Holds one bearing of a driven cart wheel under a welded frame. Four identical pieces must serve inside and outside both wheels. Axial distances are from the wheel's middle plane.

- Wheel's side face at 50 mm; it must not rub.
- Bearing 140 × 33 mm, from 70 to 103 mm, with room for a 3 mm ring on each side. Seal 120 × 10 mm on the wheel's side of it, round a 100 mm shaft.
- Cover: 184 mm across and 18 mm high; it seats at 112 mm, with six M8 screws on a 162 mm circle.
- Frame: one pad above and one behind, each shimmed to 120 mm from the axle, 170 mm wide, from 54 to 174 mm. Two M20 screws enter each, 116 mm apart, at 156 mm.
- The upper pad has a tongue 29.9 mm wide at 86.5 mm, standing 4.7 mm into this piece.
- Load: 47 kN up, 7.8 kN along the axle, about 6 kN fore and aft.
- 400 a year.

The frame holds it from above and from behind, so I make it a corner: a round bearing seat with two flat pads at right angles, symmetrical about the diagonal but for the cover's screw holes, and the cover simply turns with those. Turned over, either pad can be the upper one, and one pattern then serves all four places. Both pads therefore get the slot, 30 mm wide and 6 deep.

The slot lies over the bearing's middle, with a land on each side to take the load. The side thrust bears on the tongue over about 170 × 4 mm, at only 12 MPa, and the screws needn't take it in shear.

The bearing body is 58 mm wide. Past it the pads run on as flanges 22 mm thick, out to 174 mm from the wheel's middle, where a key reaches the M20 screws beside the cover.

Ductile iron stands knocks that would crack grey iron. It is sand-cast with 3 mm of stock and the stepped bore cored, then milled; the bearing seat is finish-bored to 140 H7, and drawn at its upper limit of 140.04 mm.

The part in CadQuery (millimetres):

```python
"""Corner housing. z runs along the axle, away from the wheel; z = 0 is the face toward the wheel, 54 mm from the wheel's middle plane. The pads face +x and +y."""

import math
import cadquery as cq

PITCH = {5: 0.8, 6: 1, 8: 1.25, 10: 1.5, 12: 1.75, 16: 2, 20: 2.5}
TAP_DRILL = {5: 4.2, 6: 5, 8: 6.8, 10: 8.5, 12: 10.2, 16: 14, 20: 17.5}
CLEAR = {5: 5.5, 6: 6.6, 8: 9, 10: 11, 12: 13.5, 20: 22}
STOCK = 3
ROLLER_SLIP = 0.04
BEARING_OD = 140
BEARING_W = 33
BEARING_AT = 70
SEAL_OD = 120
SEAL_W = 10
SEAL_SHOULDER_D = 108
FIXING_RING_W = 3
HOUSING_AT, HOUSING_W, HOUSING_R = 54, 58, 95
SEAT_FLOOR = BEARING_AT - FIXING_RING_W - HOUSING_AT
SEAL_FLOOR = SEAT_FLOOR - SEAL_W
CAP_SCREW_R = 81
CAP_SCREWS = 6
CORNER, CORNER_T, CORNER_HALF, CORNER_W, CORNER_SCREW, CORNER_SCREW_AT = 120, 22, 85, 120, 58, 102
KEY_TONGUE_W = 30
KEY_SLOT_H = 6
CAP_THREAD = 19
SIDES = (-1, 1)


def turned(points):
    """A round piece from its half section (r, z)."""
    return cq.Workplane("XZ").polyline(points).close().revolve(360, (0, 0), (0, 1))


def tapped(d, depth):
    """A blind tapped hole below z = 0: the drill goes three pitches deeper than the thread."""
    r, deep = TAP_DRILL[d] / 2, depth + 3 * PITCH[d]
    return turned([(0, 0), (d / 2, 0), (d / 2, -depth), (r, -depth), (r, -deep), (0, -deep - 0.6 * r)])


KEY_TONGUE_AT = BEARING_AT + BEARING_W / 2 - HOUSING_AT
PAD_SCREWS = [(s * CORNER_SCREW, CORNER_SCREW_AT) for s in SIDES]


def bearing_seat():
    """What is cut out of a housing for seal and bearing."""
    neck, a, b = SEAL_SHOULDER_D / 2, SEAL_OD / 2, (BEARING_OD + ROLLER_SLIP) / 2
    return turned([(0, 0), (neck + 1, 0), (neck, 1), (neck, SEAL_FLOOR), (a, SEAL_FLOOR), (a, SEAT_FLOOR - 1), (a + 1, SEAT_FLOOR),
                   (b, SEAT_FLOOR), (b, HOUSING_W - 1), (b + 1, HOUSING_W), (0, HOUSING_W)])


def cap_screw_holes():
    hole = tapped(8, CAP_THREAD).val()
    return (
        cq.Workplane("XY", origin=(0, 0, HOUSING_W))
        .polarArray(CAP_SCREW_R, 0, 360, CAP_SCREWS)
        .eachpoint(lambda loc: hole.moved(loc), True)
    )


def make_corner_casting():
    """The drafted outer shape: a square corner joined to a round housing."""
    pad, toe, r = CORNER + 2 * STOCK, -CORNER_HALF - 4, HOUSING_R + 2
    root = math.sqrt(r**2 - toe**2)  # where the round housing meets the straight sides
    mid = -r / math.sqrt(2)
    return (
        cq.Workplane("XY", origin=(0, 0, -STOCK))
        .moveTo(root, toe)
        .lineTo(pad - 8, toe)
        .tangentArcPoint((pad, toe + 8), relative=False)
        .lineTo(pad, pad - 40)
        .tangentArcPoint((pad - 40, pad), relative=False)
        .lineTo(toe + 8, pad)
        .tangentArcPoint((toe, pad - 8), relative=False)
        .lineTo(toe, root)
        .threePointArc((mid, mid), (root, toe))
        .close()
        .extrude(CORNER_W + 2 * STOCK, taper=1.5)
    )


PAD_FACES = [  # in the housing; their z points at the shaft
    cq.Plane(origin=(0, CORNER, 0), xDir=(1, 0, 0), normal=(0, -1, 0)),
    cq.Plane(origin=(CORNER, 0, 0), xDir=(0, -1, 0), normal=(-1, 0, 0)),
]

inner = CORNER - CORNER_T

# leaves the two flanges standing beyond the bearing
room = (
    cq.Workplane("XY", origin=(-CORNER, -CORNER, HOUSING_W))
    .box(CORNER + inner, CORNER + inner, CORNER_W, centered=False)
    .edges("|Z")
    .edges(">(1,1,0)")
    .fillet(10)
)

housing = (
    make_corner_casting()
    .intersect(cq.Workplane("XY").box(2 * CORNER, 2 * CORNER, CORNER_W, centered=(True, True, False)))
    .cut(room)
    .cut(bearing_seat())
    .cut(cap_screw_holes())
)

for face in PAD_FACES:
    key_slot = cq.Workplane(face).center(0, KEY_TONGUE_AT).rect(3 * CORNER, KEY_TONGUE_W).extrude(KEY_SLOT_H)
    screw_holes = cq.Workplane(face).pushPoints(PAD_SCREWS).circle(CLEAR[20] / 2).extrude(CORNER_T)
    housing = housing.cut(key_slot).cut(screw_holes)

result = housing
```
